- Encloses a wound lithium-ion roll, takes in its electrolyte and collects its first gas. 50,000 a year; the budget allows one forming tool.
- Datum: the roll's centre in plan. The roll is 51.7 mm wide (x), 53 mm long (y) and 3.81 mm thick.
- Two tabs, 9 x 0.1 mm, leave towards +y at x = -12 and +12 mm.
- Each tab wears a PP-based sealant collar 13.5 mm wide, 0.2 mm thick and 0.3 mm over the tab. The collars span y = 33.75 to 40.75 mm (left) and 31.75 to 38.75 mm (right).
- The user opens one side, adds 3 ml and reseals with jaws 80 x 4 mm. Up to 2 ml of gas must collect beside the roll, then be sealed off and cut away.
- Limits: 130 mm wide as delivered, 4.7 mm thick.
- Must keep moisture out for a year.

Moisture calls for a metal barrier and resealing calls for a fusible inner face, so I use 0.15 mm laminate: nylon, 40 µm soft aluminium and PP. One sheet folded at the foot leaves three edges to seal.

With one tool, a single cold-drawn cup takes the whole roll. It is 3.9 mm deep inside and about 53.3 x 56.2 mm at its foot, with 8° of draft and rounded corners so that the foil can draw.

The top seal is 3.5 mm wide and lies where both collars cross it. It steps over each collar, and a ridge gives each tab room back to the cup.

The bag lies to the right. Its swell, 48 x 62 mm and 1.2 mm high, holds about 2.6 ml, and slack around it brings the room above the 3 ml dose. A 0.25 mm gap links bag and cup. Between them, 5.1 mm stays flat for the last 4 mm seal. The whole pouch is 118 mm wide and 4.2 mm thick.

CAD program (build123d, mm):

```python
"""Pouch. The laminate's plies are drawn as one sheet, and its fused seals solid.
x = 0 is the left edge, y = 0 the fold and z = 0 the lid's underside; the roll's centre lies at (CUP_X, CUP_Y)."""

from math import radians, tan
from build123d import *

WIDTH, HEIGHT, THICK = 118, 68, 4.2
LAMINATE_PLIES = {"nylon": 0.025, "adhesive": 0.005, "aluminium 8079-O": 0.04, "cast PP": 0.08}  # from the outside in
LAMINATE = round(sum(LAMINATE_PLIES.values()), 3)
LEFT_SEAL, TOP_SEAL, END_SEAL, CREASE = 3, 3.5, 5, 0.25
LEFT_LIP, END_LIP, BAR_MARK, BAR_EDGE = 1, 2.5, 0.06, 0.1  # the hot bars leave a sunken band inside a plain lip
SLACK, RAMP = 0.25, 0.3  # gap that leads electrolyte and gas between bag and cup, and the width over which it closes
RIDGE, RIDGE_END = 0.2, 63.2  # the ledge rises over each tab
LEAN = 1 / 3  # how far the outside of a ramp stands beside its inside, for each mm of skin
CUP_X, CUP_Y, CUP_W, CUP_H, CUP_R = 31.5, 29.75, 53.6, 56.5, 3
CUP_DRAFT, PUNCH_R, DIE_R = 8, 1.5, 1
BAG_X, BAG_Y, BAG_W, BAG_H = 88.3, 32.3, 48, 62  # leaves a flat land of 5 beside the cup, for the user's last seal
BAG_ROWS = [(0, 3, 0), (3, 6, 0.6), (7.5, 8, 1), (14, 9, 1.2)]  # inset, corner radius, rise
TAB_W = 9
TAB_PITCH = 24
TAB_T = 0.1
NEGATIVE_X, POSITIVE_X = CUP_X - TAB_PITCH / 2, CUP_X + TAB_PITCH / 2
COLLAR_W = 13.5
COLLAR_L, FILM = 7, 0.1
SEPARATOR_W = 53
ROLL_END = CUP_Y + SEPARATOR_W / 2
ON_FLOOR = (Align.CENTER, Align.CENTER, Align.MIN)


def collar_outline(skin=0):
    """Section of a sealant collar: two films thick at its wings, and a tab thicker in the middle."""
    half = [(COLLAR_W / 2, 0), (COLLAR_W / 2 - RAMP, 2 * FILM), (TAB_W / 2 + RAMP / 2, 2 * FILM), (TAB_W / 2, 2 * FILM + TAB_T)]
    half = [(x + LEAN * skin, z + skin) for x, z in half]
    return half + [(-x, z) for x, z in reversed(half)]


def cup_form(skin, clearance=0):
    """The drawn cup above the unsealed sheet, with both radii: its inside (skin 0) or its outside; with clearance, its punch."""
    foot, inset = LAMINATE + SLACK + skin, LAMINATE - skin
    with BuildPart() as cup:
        with BuildSketch(Plane.XY.offset(foot)), Locations((CUP_X, CUP_Y)):
            shrink = inset * (1 - tan(radians(CUP_DRAFT))) + clearance
            RectangleRounded(CUP_W - 2 * shrink, CUP_H - 2 * shrink, CUP_R - shrink)
        extrude(amount=THICK - inset - foot, taper=CUP_DRAFT)
        fillet(cup.edges().group_by(Axis.Z)[-1], PUNCH_R + skin)
        with Locations((CUP_X, CUP_Y, foot - SLACK / 2)):
            Box(2 * CUP_W, 2 * CUP_H, SLACK / 2, align=ON_FLOOR)
        fillet(cup.faces().filter_by(Plane.XY).sort_by(Axis.Z)[1].inner_wires()[0].edges(), DIE_R + inset)
        split(bisect_by=Plane.XY.offset(foot))
    return cup.part


def front_form(skin, clearance=0):
    """All that stands above the seals: the room inside the pouch (skin 0), or its outside."""
    foot, grow = LAMINATE + SLACK + skin, LEAN * skin
    with BuildPart() as form:
        # unsealed field, which ramps down to the fold and the three seals
        for inset, z in ((-grow, foot - SLACK), (RAMP - grow, foot)):
            with BuildSketch(Plane.XY.offset(z)), Locations((LEFT_SEAL + inset, CREASE + inset)):
                Rectangle(WIDTH - LEFT_SEAL - END_SEAL - 2 * inset, HEIGHT - CREASE - TOP_SEAL - 2 * inset, align=Align.MIN)
        loft()
        # the top seal steps over each collar
        with BuildSketch(Plane.XZ.offset(-HEIGHT)), Locations((NEGATIVE_X, LAMINATE), (POSITIVE_X, LAMINATE)):
            Polygon(*collar_outline(skin), align=None)
        extrude(amount=COLLAR_L)
        # a ridge follows each tab to the cup
        for x in (NEGATIVE_X, POSITIVE_X):
            for flank, z in ((RAMP + grow, foot), (grow, foot + RIDGE)):
                with BuildSketch(Plane.XY.offset(z)), Locations((x, ROLL_END)):
                    Rectangle(TAB_W + 2 * flank, RIDGE_END - ROLL_END + flank, align=(Align.CENTER, Align.MIN))
            loft()
        # gas bag
        for inset, radius, rise in BAG_ROWS:
            with BuildSketch(Plane.XY.offset(foot + rise)), Locations((BAG_X, BAG_Y)):
                RectangleRounded(BAG_W - 2 * inset, BAG_H - 2 * inset, radius)
        loft()
        add(cup_form(skin, clearance))
    return form.part


with BuildPart() as pouch:
    # lid and front, face to face, with the fold between them
    with BuildSketch(Plane.YZ), Locations((LAMINATE, LAMINATE)):
        Circle(LAMINATE)
        Rectangle(HEIGHT - LAMINATE, 2 * LAMINATE, align=(Align.MIN, Align.CENTER))
    extrude(amount=WIDTH)
    add(front_form(LAMINATE))
    add(front_form(0), mode=Mode.SUBTRACT)
    # marks of the side and end seal bars
    top, floor = 2 * LAMINATE, 2 * LAMINATE - BAR_MARK
    with BuildSketch(Plane.XZ):
        for x0, x1 in ((LEFT_LIP, LEFT_SEAL - LEAN * LAMINATE), (WIDTH - END_SEAL + LEAN * LAMINATE, WIDTH - END_LIP)):
            Polygon((x0, top), (x0 + BAR_EDGE, floor), (x1 - BAR_EDGE, floor), (x1, top), align=None)
    extrude(amount=-HEIGHT, mode=Mode.SUBTRACT)

result = pouch.part
```
